A tall display cabinet, tied to the wall from above, needs its top board, 3,000 times a year. Count from the centre of its underside, y rearwards. It closes two posts, 35 x 60 mm at (±147.5, -135), drilled for a 5 mm countersunk screw with a 7 mm head at y -130 and an 8 x 30 mm dowel at y -155, 20 mm deep in the post, and a back, 328 x 15 mm at y 157.5, with such screws at x ±90 and dowels at x ±58. Glass panes at x ±156, from y -113.7 to 156.3, rise 2.7 mm above the underside, with a tolerance of ±0.5 mm, in channels 6.4 mm wide with a 1.2 mm web; the screws must never press on them. On top, a 3 mm steel wall tie is held by two 3.5 x 19 mm screws at x 0, y 120 and 140. A pull of 200 N lifts the more heavily loaded one with about 105 N. Rooms are dry.

The wall tie sets the thickness. Its screws reach 19 - 3 = 16 into the board, so they would come through a 15 board into the display. I take 22 melamine-faced MDF with 2.5 pilots, 18 deep, which leaves 4 below them. Their hold at 105 N is to be tested.

The pane grooves are 6 deep. Glass and channel web use 2.7 + 1.2 = 3.9, so 2.1 stays free for the glass tolerance, and the board seats on the posts and the back alone. The grooves are 6.8 wide and end in the cutter's radius, beyond the pane's square corners.

Dowel holes, 8 x 10, locate the board. The screws pass through 5.5 holes, countersunk to 7.4, so they draw the joint shut.

The board is routed to 329 x 329, and 0.5 edge bands bring it to 330.

CAD program (FreeCAD, mm):

```python
"""Top."""

import FreeCAD as App
import Part
from FreeCAD import Vector

WIDTH = 330
TOP_T = 22
DEPTH = 330
BACK_T = 15
STOCK_W = 35
BAND_T = 0.5
SIDES = (-1, 1)
POST_X = (WIDTH - STOCK_W) / 2
BACK_FACE_Y = DEPTH / 2 - BACK_T
SCREW_HEAD = 7
SCREW_SUNK = 0.2
CLEAR_D = 5.5
SINK_D = SCREW_HEAD + 2 * SCREW_SUNK
DOWEL_D = 8
DOWEL_IN_PANEL = 10
POST_SCREW_Y, POST_DOWEL_Y, BACK_SCREW_X, BACK_DOWEL_X = -130, -155, 90, 58
SCREWS = [(s * x, y) for x, y in ((POST_X, POST_SCREW_Y), (BACK_SCREW_X, BACK_FACE_Y + BACK_T / 2)) for s in SIDES]
DOWELS = [(s * x, y) for x, y in ((POST_X, POST_DOWEL_Y), (BACK_DOWEL_X, BACK_FACE_Y + BACK_T / 2)) for s in SIDES]
PANE_W = 270
PANE_X = 156
CHANNEL_WALL = 1.2
GROOVE_W = 6.8
TOP_GROOVE_DEPTH = 6
BACK_GROOVE_DEPTH = BACK_T / 2
PANE_Y = BACK_FACE_Y + BACK_GROOVE_DEPTH - CHANNEL_WALL - PANE_W / 2
PAN_PILOT = 2.5
PAN_DEPTH = 18
ANGLE_SCREWS = (25, 45)


def groove(x, y, depth):
    """A round-ended groove along y, sunk from z = 0."""
    r = GROOVE_W / 2
    y0, y1 = y - PANE_W / 2, y + PANE_W / 2
    a, b = Vector(x + r, y0, 0), Vector(x + r, y1, 0)
    c, d = Vector(x - r, y1, 0), Vector(x - r, y0, 0)
    outline = Part.Wire([
        Part.LineSegment(a, b).toShape(),
        Part.Arc(b, Vector(x, y1 + r, 0), c).toShape(),
        Part.LineSegment(c, d).toShape(),
        Part.Arc(d, Vector(x, y0 - r, 0), a).toShape(),
    ])
    return Part.Face(outline).extrude(Vector(0, 0, -depth))


def panel(thickness, groove_depth):
    """The board without the pilots for the wall tie. The grooved inner face lies at z = 0 and looks up."""
    width, depth = WIDTH - 2 * BAND_T, DEPTH - 2 * BAND_T
    board = Part.makeBox(width, depth, thickness, Vector(-width / 2, -depth / 2, -thickness))
    cuts = [groove(s * PANE_X, PANE_Y, groove_depth) for s in SIDES]
    for x, y in DOWELS:
        cuts.append(Part.makeCylinder(DOWEL_D / 2, DOWEL_IN_PANEL, Vector(x, y, -DOWEL_IN_PANEL)))
    for x, y in SCREWS:
        outer = Vector(x, y, -thickness)
        cuts.append(Part.makeCylinder(CLEAR_D / 2, thickness, outer))
        # 90 degree countersink
        cuts.append(Part.makeCone(SINK_D / 2, 0, SINK_D / 2, outer))
    for tool in cuts:
        board = board.cut(tool)
    return board


result = panel(TOP_T, TOP_GROOVE_DEPTH)
for y in ANGLE_SCREWS:
    result = result.cut(Part.makeCylinder(PAN_PILOT / 2, PAN_DEPTH, Vector(0, DEPTH / 2 - y, -TOP_T)))

Part.show(result)
```
